This part carries an encoder's glass code disc on the end of a motor shaft, at up to 5000 rpm and about 105 °C. From its front end at z = 0, it fits a 1:10 taper that measures 9.9 mm there and ends at z = 7.5 mm with a central M4 thread; the disc (36 mm outside, 14.6 mm bore, 1 mm thick) has its front face at z = 4, with a two-pole ring magnet of the same bore, 1.5 mm thick, behind it. A circuit board with a 16 mm hole surrounds the hub from z = 7.5 to 9.1, the disc's track must be centred to 0.005 mm, and the hub must come off again for service; we need 10,000 a year.

The taper centres the hub without play, and an M4 screw draws it tight. I turn it from 303 stainless, which is practically non-magnetic and so leaves the ring magnet's field alone. The disc's seat is turned first, and the taper is then bored with the hub held on that seat.

The boss is 14 mm across. It clears the board by 1 mm a side and the disc by 0.3 mm, so the disc can be shifted until its track runs true, and the steel can grow without cracking the glass.

The disc rests on a narrow land, 17 mm across. Outside it the 22 mm flange is 0.15 mm lower, which gives the flexible adhesive a set thickness.

The web is 5 mm thick and starts 1 mm beyond the shaft's end, so the taper seats first. Its M6 hole passes the M4 screw, whose 7 mm head needs a 9 mm washer to bridge the hole. For removal, a loose 3 x 12 mm steel pin first goes into the shaft's M4 hole, which is drilled 9.6 mm deep, and stands about 2 mm proud; an M6 screw in the web then pushes on the pin. Without the pin, the M6 screw's end, about 4.6 mm across, would bear on the mouth of the M4 thread and bruise it.

The part in CadQuery (millimetres):

```python
"""Encoder hub."""

import cadquery as cq

TAPER_D = 10
TAPER_AT = 164.5
HUB_AT, HUB_L, HUB_WEB, HUB_BOSS, HUB_FLANGE, HUB_SEAT = 165.5, 13.5, 5, 14, 22, 4
BACK_OFF = 6
HUB_LAND, BOND_LINE = 17, 0.15  # the disc rests on the land; its flexible adhesive lies outside it


def taper_r(station):
    return (TAPER_D - (station - TAPER_AT) / 10) / 2


HUB_OUTSIDE = [(HUB_BOSS / 2 - 0.3, HUB_L), (HUB_BOSS / 2, HUB_L - 0.3), (HUB_BOSS / 2, HUB_SEAT), (HUB_LAND / 2, HUB_SEAT), (HUB_LAND / 2 + BOND_LINE, HUB_SEAT - BOND_LINE),
               (HUB_FLANGE / 2 - 0.3, HUB_SEAT - BOND_LINE), (HUB_FLANGE / 2, HUB_SEAT - BOND_LINE - 0.3), (HUB_FLANGE / 2, 0.3), (HUB_FLANGE / 2 - 0.3, 0)]
HUB_BORE = [(taper_r(HUB_AT) + 0.3, 0), (taper_r(HUB_AT + 0.3), 0.3), (taper_r(HUB_AT + HUB_L - HUB_WEB), HUB_L - HUB_WEB), (BACK_OFF / 2, HUB_L - HUB_WEB)]

hub = (
    cq.Workplane("XZ")
    .polyline([*HUB_OUTSIDE, *HUB_BORE, (BACK_OFF / 2, HUB_L)])
    .close()
    .revolve(360, (0, 0, 0), (0, 1, 0))
)

result = hub
```
